This part joins the barrel of a counterbalance cylinder to its pivot on a robot. From the pivot's centre, x runs along the cylinder. The Ø95 mm tube begins at x = 104 mm; four M12 tie rods, at ±42 mm both ways, hold it. The pivot has a spherical roller bearing, 75 x 115 x 40 mm, centred on the cylinder's plane and greased through the middle of its outer ring. A guide ring on the pin's head runs in the same Ø115 mm bore, 37 to 43 mm out from that plane. The column's face lies 58 mm behind the plane, and an accumulator 61 mm above the axis from x = 78 mm on. A guard strap is held 72 mm above the pivot by two M8 screws at x = -28 mm, 13 mm to each side. Air behind the piston must breathe. The pull reaches 105 kN; 150 a year, in a hosed hall.

An eye, a square flange and a strap pad in one piece suit a sand casting in ductile iron, milled and painted. The bearing goes in from the near side to a shoulder about 5 mm high, and a snap ring holds it. The Ø115 mm bore runs on to 55 mm from the middle, so the guide ring has its track. The far side ends at 54 mm, 4 mm short of the column.

About 13 mm of iron surrounds the bearing. The two sides of the eye have some 3,000 mm² together, so 105 kN gives a mean of 35 MPa.

The tube stands in a recess of Ø95.1 x 18 mm, which centres it while the tie rods pull in threads 26 mm deep. A 6 mm way from the recess's floor meets an M10 x 1 hole in the underside for a breather. A grease nipple on the eye's flank leads to the bearing's middle.

CAD program (build123d, mm):

```python
"""Rear head."""

import math
from functools import cache
from typing import NamedTuple
from build123d import *

def spot(r, angle, at=(0, 0)):
    return (at[0] + r * math.cos(math.radians(angle)), at[1] + r * math.sin(math.radians(angle)))


def hub(x, y, r):
    return (x, y, r, "hub")


def on_z(z, spots):
    return [(x, y, z) for x, y in spots]


def on_y(y, spots):
    return [(x, y, z) for x, z in spots]


class Cut(NamedTuple):
    """A machined feature, repeated at its places.

    face: a flat of diameter d round an island of diameter other; depth is the stock above it.
    seat: a bore with a lead-in. spigot: a shaft with a lead-in, cleared out to the diameter other.
    bore, drill, ream: plain holes. tap: depth is the thread's, and other its pitch if it is fine.
    groove: round a spigot, with the root d. notch: a cone of 90 degrees, relieved at its tip.
    flank: an upright flat, d wide and other high, that the side of an end mill cuts, which comes from up; depth is its stock.
    """
    kind: str
    places: list
    into: tuple
    d: float
    depth: float
    other: float = 0
    up: tuple = None


NX = (-1, 0, 0)
PY = (0, 1, 0)
NY = (0, -1, 0)
NZ = (0, 0, -1)
ORIGIN = [(0, 0)]
PITCH = {4: 0.7, 5: 0.8, 6: 1, 8: 1.25, 10: 1.5, 12: 1.75, 16: 2, 20: 2.5, 24: 3}
DRAFT, STOCK, LEAD_IN = 1.5, 4, 1
PIVOT_BEARING = (75, 115, 40)  # spherical roller bearing 24015: the overhung pin at the cylinder's rear tilts by 3.5 mrad, and it allows 8
NIPPLE_THREAD = 10
CUP_GRIP = 0.04
GREASE_WAY = 5
TUBE_D = 95
HEAD_HALF = 55
REAR_HEAD_X = 122
REAR_EYE_R = 70
TUBE_RECESS = 18
TIE_RODS = [(y, z) for y in (-42, 42) for z in (-42, 42)]
TIE_D = 12
HEAD_CORE = 104
HEAD_NIPPLE_ANGLE = -74  # on the flank of the rear head, over the groove in the bearing's outer ring
HEAD_NIPPLE = (on_z(0, [spot(REAR_EYE_R + 1, HEAD_NIPPLE_ANGLE)]), (*spot(-1, HEAD_NIPPLE_ANGLE), 0))
STRAP_FOOT = REAR_EYE_R + 2
STRAP_FOOT_BOLTS = [(-28, -13), (-28, 13)]
CLIP = (3.5, 2.6)  # the groove of a snap ring SB: by how much it is wider than the bore, and its width


def cylinder_eye_cuts(half, bearing):
    _, d, width = bearing
    return {
        "eye face": Cut("face", on_z(half, ORIGIN), NZ, 130, STOCK),
        "bearing seat": Cut("seat", on_z(half, ORIGIN), NZ, d - CUP_GRIP, half + width / 2),
        "clip groove": Cut("bore", on_z(width / 2 + CLIP[1], ORIGIN), NZ, d + CLIP[0], CLIP[1]),
    }


REAR_HEAD_CUTS = {
    **cylinder_eye_cuts(HEAD_HALF, PIVOT_BEARING),
    "nipple": Cut("tap", *HEAD_NIPPLE, NIPPLE_THREAD, 8.5, 1),
    "grease way": Cut("drill", *HEAD_NIPPLE, GREASE_WAY, 16),
    "tube face": Cut("face", [(REAR_HEAD_X, 0, 0)], NX, 170, 2 * STOCK),
    "tube recess": Cut("seat", [(REAR_HEAD_X, 0, 0)], NX, TUBE_D + 0.1, TUBE_RECESS),
    "tie threads": Cut("tap", [(REAR_HEAD_X, *p) for p in TIE_RODS], NX, TIE_D, 26),
    "air way": Cut("drill", [(REAR_HEAD_X - TUBE_RECESS, -25, 0)], NX, 6, 10),
    "breather seat": Cut("face", [(96, -HEAD_HALF, 0)], PY, 24, STOCK),
    "breather": Cut("tap", [(96, -HEAD_HALF, 0)], PY, NIPPLE_THREAD, 30, 1),
    "strap seat": Cut("face", on_y(STRAP_FOOT, [(-25, 0)]), NY, 84, 2 * STOCK),
    "strap threads": Cut("tap", on_y(STRAP_FOOT, STRAP_FOOT_BOLTS), NY, 8, 15),
}


def outline(*nodes):
    """A face, counter-clockwise through corners (x, y, rounding) and round hubs."""
    spots = [Vector(n[0], n[1]) for n in nodes]
    radii = [n[2] if len(n) == 4 else 0 for n in nodes]
    runs = []
    for k in range(len(nodes)):
        j = (k + 1) % len(nodes)
        span = spots[j] - spots[k]
        way = span.normalized().rotate(Axis.Z, -math.degrees(math.asin((radii[j] - radii[k]) / span.length)))
        out = Vector(way.Y, -way.X)
        runs.append([spots[k] + out * radii[k], spots[j] + out * radii[j], way])
    for k, node in enumerate(nodes):
        if len(node) == 3:
            back = node[2] * math.tan(math.radians(runs[k - 1][2].get_angle(runs[k][2])) / 2)
            runs[k - 1][1] -= runs[k - 1][2] * back
            runs[k][0] += runs[k][2] * back
    edges = []
    for k, (start, end, way) in enumerate(runs):
        assert (end - start).dot(way) > 0, f"no room for the rounding after {nodes[k]}"
        if (start - runs[k - 1][1]).length > 1e-6:
            edges.append(Edge.make_tangent_arc(runs[k - 1][1], runs[k - 1][2], start))
        edges.append(Edge.make_line(start, end))
    return Face(Wire(edges))


def oblong(at, length, width, r, angle=0):
    corners = [(x * length / 2, y * width / 2, r) for x, y in ((-1, -1), (1, -1), (1, 1), (-1, 1))]
    return Pos(*at) * Rot(0, 0, angle) * outline(*corners)


def slab(face, z0, mid, z1, edge=0, draft=DRAFT):
    """The face at the level mid, drawn with draft down to z0 and up to z1, where its edges are rounded."""
    ends = [z for z in (z0, z1) if z != mid]
    with BuildPart() as part:
        for z in ends:
            level = Pos(0, 0, mid) * face
            extrude(level if (z > mid) == (level.normal_at().Z > 0) else -level, abs(z - mid), taper=draft)
        if edge:
            fillet([e for e in part.edges() if any(abs((e @ t).Z - z) < 0.01 for z in ends for t in (0.5,))], edge)
    return part.part


def prism(face, z0, z1):
    return slab(face, z0, z0, z1, draft=0)


def chamfered(section):
    points = []
    for k, (r, z, *edge) in enumerate(section):
        for other in (section[k - 1], section[(k + 1) % len(section)]) if edge else [None]:
            share = edge[0] / math.dist(other[:2], (r, z)) if edge else 0
            points.append((r + (other[0] - r) * share, z + (other[1] - z) * share) if edge else (r, z))
    return points


def turned(section, at=(0, 0)):
    """A half section (radius, z, chamfer) revolved about z."""
    with BuildPart() as part:
        with BuildSketch(Plane.XZ):
            with BuildLine():
                Polyline(*chamfered(section), close=True)
            make_face()
        revolve(axis=Axis.Z)
    return Pos(*at) * part.part


def domed(*corners, at=(0, 0)):
    """A half section (radius, z, rounding) revolved about z."""
    with BuildPart() as part:
        revolve(Plane.XZ * outline(*corners), Axis.Z)
    return Pos(*at) * part.part


def boss(at, r, top, root, edge=0):
    """A drafted round boss of radius r at the level top."""
    return domed((0, root, 0), (r + abs(top - root) / 30, root, 0), (r, top, edge), (0, top, 0), at=at)


def cast_hole(at, r, z0, mid, z1):
    return turned([(0, z0), (r + (mid - z0) / 35, z0), (r, mid), (r + (z1 - mid) / 35, z1), (0, z1)], at)


def pitch_of(cut):
    return cut.other or PITCH[cut.d]


def taken_by(cut):
    """What a machined feature takes away, at each of its places."""
    if cut.kind == "flank":
        return [Plane(p, x_dir=cut.up, z_dir=-Vector(cut.into)) * prism(oblong((0, 0), cut.other, cut.d, 0), 0, cut.depth + 2) for p in cut.places]
    r, deep = cut.d / 2, cut.depth + (2 * pitch_of(cut) if cut.kind == "tap" else 0)
    tool = turned({
        "face": [(cut.other / 2, 0), (r, 0), (r, deep + 1), (cut.other / 2, deep + 1)],
        "seat": [(0, -deep), (r, -deep), (r, -LEAD_IN), (r + LEAD_IN, 0), (r + LEAD_IN, STOCK), (0, STOCK)],
        "spigot": [(r, -deep), (cut.other / 2, -deep), (cut.other / 2, STOCK), (r - LEAD_IN, STOCK), (r - LEAD_IN, 0), (r, -LEAD_IN)],
        "bore": [(0, -deep), (r, -deep), (r, 0), (0, 0)],
        "groove": [(r, -deep), (r + STOCK, -deep), (r + STOCK, 0), (r, 0)],
        "notch": [(0, -deep), (1, -deep), (1, 1 - r), (r + 0.5, 0.5), (0, 0.5)],
    }.get(cut.kind, [(0, -deep), (r, -deep), (r, 2), (0, 2)]))
    return [Plane(p, z_dir=-Vector(cut.into)) * tool for p in cut.places]


def machine(*cuts):
    """Takes machined features from the part that is being built."""
    add([tool for cut in cuts for tool in taken_by(cut)], mode=Mode.SUBTRACT)


@cache
def rear_head_casting():
    with BuildPart() as part:
        add(slab(outline(hub(0, 0, REAR_EYE_R + 1), (62, -HEAD_HALF - 1, 30), (REAR_HEAD_X + 6, -HEAD_HALF - 1, 6), (REAR_HEAD_X + 6, HEAD_HALF + 1, 6), (62, HEAD_HALF + 1, 30)), -HEAD_HALF + 1, 0, HEAD_HALF - 1, 4, 1.1))
        add(slab(oblong((-25, 60), 54, 2 * (STRAP_FOOT + STOCK - 60), 5), -27, 0, 27))
        add(boss((0, 0), 62, HEAD_HALF + STOCK, 40))
        add(slab(outline((94, -44, 3), (116, -44, 3), (116, 44, 3), (80, 44, 3), (80, -14, 5), (94, -24, 5)), HEAD_HALF - 5, HEAD_HALF - 5, HEAD_HALF + 1, draft=3))  # a raised field on the near flank
        add(cast_hole((0, 0), HEAD_CORE / 2, -70, 0, 70), mode=Mode.SUBTRACT)
    return part.part


blank = rear_head_casting()
cuts = REAR_HEAD_CUTS

with BuildPart() as part:
    add(blank)
    machine(*cuts.values())

result = part.part
```
